Design the bracket that carries one 16 kg battery beside the frame of a cargo drone. Its datum is the middle of a side beam's outer face, with x outward, y along the beam and z up; the beam is a 30 mm wide box reaching from z = -35 to 35. The battery comes down from above, centred at x = 95, 124 mm wide and 296 mm long. Its top plate must land at z = 85, on plate ears that reach to y = ±158. Its lid hangs down to z = 77, but is hollow between x = 95 ± 31 and 95 ± 67 near both ends. A socket is held at y = ±48, z = 51 by M5 screws, with four 12 mm leads passing inward at y = ±14 and ±28, z = 50. Two plastic guides need flat walls at y = ±155, round x = 95, and each is held through its wall by four 4.2 mm tapping screws at x = 95 ± 18, z = -55 and 0. In flight the battery weighs up to 270 N. It is used outdoors; 600 a year.

The piece needs a back on the beam and two walls beyond the battery's ends. That is one 3 mm blank of 5052-H32 with two bends, laser cut and anodised.

The wings' inner faces are at y = ±155. Their tops stop at z = 74, 3 mm under the lid. Two teeth on each wing, 14 mm wide, rise from there to z = 85 inside the lid's hollows and carry the top plate. So the battery hangs from its plate, and its height is set by one laser-cut edge.

Four M6 bolts hold the back at y = ±128, z = ±20. The battery's moment is 270 × 95 = 25,700 N mm, which over 40 mm pulls the upper pair with 640 N, or 320 N each.

The back has a 76 mm wide opening for the leads and two larger ones that save mass.

The model, in CadQuery:

```python
"""Battery holder. The brief's datum, the middle of the beam's outer face, is at (205, 0, 545) here."""

import cadquery as cq

BOTH = (-1, 1)
CLEAR = {3: 3.4, 4: 4.5, 5: 5.5, 6: 6.6, 8: 9, 12: 13}  # ISO 273 clearance holes
ARM_Z = 545
CORNER_X = 190
BEAM_W = 30
BEAM_H = 70
FRAME_TOP = ARM_Z + BEAM_H / 2
BEAM_OUT = CORNER_X + BEAM_W / 2
SHEET = 3
PACK_X = 300
PACK_TO = 630
SOCKET_SCREW = (48, 596)
HOLDER_Y, HOLDER_FROM, HOLDER_TOP, HOLDER_BACK_TOP, HOLDER_BOLT = 155, 470, 619, 610, (128, 20)
HOLDER_TOOTH = (33, 47)  # the pack's top plate rests on two teeth of each wing, inside the lid's bumpers
GUIDE_SCREWS = [(x * 18, z) for x in BOTH for z in (490, 545)]

EAR_END = HOLDER_Y + SHEET
HOLDER_END = PACK_X + HOLDER_TOOTH[1]
HOLDER_WING_HOLES = [(PACK_X + x, z) for x, z in GUIDE_SCREWS]
HOLDER_CREST = [  # a wing's top edge from its end inward: x, z
    (HOLDER_END, PACK_TO), (PACK_X + HOLDER_TOOTH[0], PACK_TO), (PACK_X + HOLDER_TOOTH[0], HOLDER_TOP), (PACK_X - HOLDER_TOOTH[0], HOLDER_TOP),
    (PACK_X - HOLDER_TOOTH[0], PACK_TO), (PACK_X - HOLDER_TOOTH[1], PACK_TO), (PACK_X - HOLDER_TOOTH[1], HOLDER_TOP)]


def back_opening(points, width, height, r):
    """Rounded rectangles through the back, centred on points given as y, z."""
    return (
        cq.Workplane("YZ", origin=(BEAM_OUT, 0, 0))
        .pushPoints(points)
        .rect(width, height)
        .extrude(SHEET)
        .edges("|X")
        .fillet(r)
    )


# bent sheet: a back and two wings
height = PACK_TO - HOLDER_FROM
inside = (
    cq.Workplane("XY", origin=(BEAM_OUT + SHEET, 0, HOLDER_FROM))
    .box(HOLDER_END - BEAM_OUT, 2 * HOLDER_Y, height, centered=(False, True, False))
    .edges("|Z and <X")
    .fillet(SHEET)
)
holder = (
    cq.Workplane("XY", origin=(BEAM_OUT, 0, HOLDER_FROM))
    .box(HOLDER_END - BEAM_OUT, 2 * EAR_END, height, centered=(False, True, False))
    .edges("|Z and <X")
    .fillet(2 * SHEET)
    .cut(inside)
)

# side view, with the teeth
side = (
    cq.Workplane("XZ")
    .polyline([(BEAM_OUT - 1, HOLDER_FROM), (HOLDER_END, HOLDER_FROM), *HOLDER_CREST, (BEAM_OUT - 1, HOLDER_TOP)])
    .close()
    .extrude(EAR_END, both=True)
    .edges("|Y and >Z")
    .fillet(1)
    .edges("|Y")
    .edges(cq.selectors.BoxSelector((BEAM_OUT + 1, -1, HOLDER_TOP - 1), (HOLDER_END - 1, 1, HOLDER_TOP + 1)))
    .fillet(2)
)
holder = holder.intersect(side)

# notch and openings in the back
holder = (
    holder
    .cut(back_opening([(0, (HOLDER_BACK_TOP + PACK_TO) / 2)], 220, PACK_TO - HOLDER_BACK_TOP, 6))
    .cut(back_opening([(0, (FRAME_TOP + 604) / 2)], 76, 604 - FRAME_TOP, 6))
    .cut(back_opening([(s * (12 + 105) / 2, (484 + 565) / 2) for s in BOTH], 105 - 12, 565 - 484, 12))
)
back_holes = (
    cq.Workplane("YZ", origin=(BEAM_OUT, 0, 0))
    .pushPoints([(a * HOLDER_BOLT[0], ARM_Z + b * HOLDER_BOLT[1]) for a in BOTH for b in BOTH])
    .circle(CLEAR[6] / 2)
    .extrude(SHEET)
    .pushPoints([(s * SOCKET_SCREW[0], SOCKET_SCREW[1]) for s in BOTH])
    .circle(CLEAR[5] / 2)
    .extrude(SHEET)
)
wing_holes = (
    cq.Workplane("XZ")
    .pushPoints(HOLDER_WING_HOLES)
    .circle(CLEAR[4] / 2)
    .extrude(EAR_END, both=True)
)
holder = holder.cut(back_holes).cut(wing_holes)

result = holder
```
